Beside a patient's left hip, a gait trainer has a motor drive that fingers and clothing must not reach. Design its outer cover; 60 are needed a year.

From the hip axis (x outward, y rearward, z up):
- The mechanism fills y −52 to 302, z −88 to 79 and x −37 to 36. On the axis, an angle sensor 21 mm across stands out to x = 44, with leads beside it.
- Toward the patient, a flat guard closes the side down to the joint's plate, whose lower edge behind the thigh is at z = −24. Below that, a tray closes it only from y = 138 rearward.
- Two M4 threads point up in a level face at z = 62, at x = −23, y = 95 and 236.
- The thigh hangs from the axis and swings from 20° back to 40° forward. Its own cover, 44 mm to each side, begins 74 mm below the axis.
- A handwheel 100 mm across turns about y = 347, z = 100. Fingers need room beside it.
- Behind the drive stands the frame's end plate, its front edge at y = 327. The drive and its cover slide past it sideways when the hip width is set.
- The therapist must be able to find the hip axis from outside.
- It is wiped with disinfectant.

The cover must be rounded, closed on five sides and cut away for the thigh. At 60 a year a mould wouldn't pay, so it is sintered in PA12, which also makes the screw bosses in one piece with the shell. As sintered, PA12 is rough and porous and would hold dirt, so the cover is vapour-smoothed, which seals its surface for wiping.

It is a 3 mm shell of about 393 × 186 mm, open toward the patient. A round dome over the joint rises to x = 58. Inside, that leaves 11 mm above the sensor for its leads. A shallow dimple on the dome marks the hip axis.

In front of the axis, the shell is cut away below z = 20 and inward of x = 43, and underneath there is a second opening, so that the thigh can swing. Left open, both would let fingers in: the front one is 81 mm wide, the lower one is 58 mm wide and runs back to y = 72, and the drive's moving screw is only about 100 mm above it. A third gap would let them in from the patient's side: under the joint's plate, from y = 72 to the tray at y = 138, it is about 30 mm high or more. So all three are closed by a gaiter of coated fabric, which can be wiped, round the top of the thigh. It has folds for the thigh's 60° of swing, and a close eyelet for the two cables that run out here to the knee. It is held by 20 mm hook-and-loop tape inside the shell's edges round the gaps, along the guard's lower edge and down the tray's front edge, so that the cover still comes off. The rear upper shoulder slopes down and stays about 17 mm from the handwheel's rim. The rear end passes the end plate with about 5 mm to spare.

Two 13 mm bosses stand on the level face. Their screw heads sit at z = 79, so an M4 × 25 reaches 8 mm into the thread. With both screws out and the gaiter's tape parted from the shell, the cover comes off sideways.

The model, in FreeCAD:

```python
"""Left hip cover, sintered in PA12 and vapour-smoothed."""

import FreeCAD as App
import Part
from FreeCAD import Vector
from math import hypot, sin, tan

CLEAR = {3: 3.4, 4: 4.5, 5: 5.5, 6: 6.6, 8: 9, 10: 11, 12: 13.5, 16: 17.5}  # ISO 273 medium
TUBE_W = 30
CHEEK_X = (TUBE_W / 2, 24.5, 31)  # the two plates that hold the joint, one on each side of x = 0: pad, web, outer face
HIP_COVER_SCREW_Y = (95, 236)
HIP_CHEEK_TOP = 62
COVER_WALL = 3
HIP_COVER = [(-71, 0), (-59, 45), (-26, 73), (30, 81), (120, 84), (215, 84), (264, 78), (295, 57), (315, 26), (322, -12), (317, -58), (296, -92), (240, -102),
             (180, -100), (140, -85), (112, -62), (85, -56), (50, -64), (5, -73), (-36, -63), (-62, -36)]
HIP_CROWN = [*((x, 0) for x in range(-38, 13, 10)), (21, 0.4), (30, 1.6), (38, 4.5), (44, 10), (47, 16), (48, 24)]
PX, UP = Vector(1, 0, 0), Vector(0, 0, 1)


def outline(corners):
    """A face through corners (a, b) or (a, b, radius)."""
    points, ends, edges = [Vector(c[0], c[1], 0) for c in corners], [], []
    for k, here in enumerate(points):
        r = corners[k][2] if len(corners[k]) > 2 else 0
        back, on = (points[k - 1] - here).normalize(), (points[(k + 1) % len(points)] - here).normalize()
        half = back.getAngle(on) / 2
        middle = here + (back + on).normalize() * (r / sin(half) - r)
        ends.append((here + back * (r / tan(half)), middle, here + on * (r / tan(half))))
    for k, (start, middle, end) in enumerate(ends):
        before = ends[k - 1][2]
        if (start - before).Length > 1e-5:
            edges.append(Part.LineSegment(before, start).toShape())
        if (end - start).Length > 1e-5:
            edges.append(Part.Arc(start, middle, end).toShape())
    return Part.Face(Part.Wire(edges))


def turned(profile):
    """Revolves a profile of (x, radius) about x."""
    return outline(profile).revolve(Vector(0, 0, 0), PX, 360)


CHEEK_MIDDLE = (CHEEK_X[0] + CHEEK_X[2]) / 2


def pillow(points, crown, wall=0):
    """A cover's body: its side view, lofted along x and drawn in toward the outer face. With wall, the room inside."""
    ring = [Vector(a, b, 0) for a, b in points]
    inward = 1 if sum(a.cross(b).z for a, b in zip(ring, ring[1:] + ring[:1])) > 0 else -1
    ring = [p + UP.cross(ring[(k + 1) % len(ring)] - ring[k - 1]).normalize() * (wall * inward) for k, p in enumerate(ring)]
    (y0, y1), (z0, z1) = ((min(v), max(v)) for v in ([p.x for p in ring], [p.y for p in ring]))
    knots = [0.0]
    for a, b in zip(points, points[1:] + points[:1]):
        knots.append(knots[-1] + hypot(b[0] - a[0], b[1] - a[1]))
    first, last, sections = crown[0][0], crown[-1][0], []
    for x, drawn_in in crown:
        x -= wall * (0.3 + 0.7 * (x - first) / (last - first))
        spots = [Vector(x, p.x + drawn_in * (y0 + y1 - 2 * p.x) / (y1 - y0), p.y + drawn_in * (z0 + z1 - 2 * p.y) / (z1 - z0)) for p in ring]
        curve = Part.BSplineCurve()
        curve.interpolate(Points=spots, PeriodicFlag=True, Parameters=knots)
        sections.append(Part.Wire([curve.toShape()]))
    return Part.makeLoft(sections, True, False, False, 8)


def dome(r, height, wall=0):
    """The round swelling over a joint."""
    return turned([(12, 0), (12, r - wall), (height - wall - 9, r - wall - 1, 12 - wall), (height - wall, r - 28, 30), (height - wall, 0)])


def dimple(height):
    """Marks the joint's axis for the therapist."""
    return turned([(height - 1.4, 0), (height - 1.4, 4), (height + 0.5, 9), (height + 0.5, 0)])


HIP_COVER_SCREWS, HIP_SCREW_SEAT = [(-CHEEK_MIDDLE, y) for y in HIP_COVER_SCREW_Y], 79


def make_left_hip_cover():
    """Cut away in front where the thigh swings; its rear shoulder leaves a finger's room beside the handwheel's handle."""
    shell = pillow(HIP_COVER, HIP_CROWN).fuse(dome(64, 58))
    shell = shell.cut(pillow(HIP_COVER, HIP_CROWN, COVER_WALL))
    shell = shell.cut(dome(64, 58, COVER_WALL))
    shell = shell.cut(dimple(58))
    # A fabric gaiter, taped inside the edges, closes both openings round the thigh
    front = outline([(-50, 20), (43, 20, 14), (43, -45, 20), (20, -62, 6), (20, -90), (-50, -90)])
    shell = shell.cut(front.rotated(Vector(0, 0, 0), PX, 90).extrude(Vector(0, -90, 0)))
    below = outline([(-50, -10, 8), (20, -10, 8), (20, 72, 8), (-50, 72, 8)])
    shell = shell.cut(below.translated(Vector(0, 0, -90)).extrude(Vector(0, 0, 50)))
    for x, y in HIP_COVER_SCREWS:
        shell = shell.fuse(Part.makeCylinder(13 / 2, HIP_SCREW_SEAT + 2 - HIP_CHEEK_TOP, Vector(x, y, HIP_CHEEK_TOP)))
    for x, y in HIP_COVER_SCREWS:
        shell = shell.cut(Part.makeCylinder(CLEAR[4] / 2, 90 - HIP_CHEEK_TOP, Vector(x, y, HIP_CHEEK_TOP)))
        shell = shell.cut(Part.makeCylinder(9 / 2, 90 - HIP_SCREW_SEAT, Vector(x, y, HIP_SCREW_SEAT)))
    return shell.removeSplitter()


result = make_left_hip_cover()
Part.show(result)
```
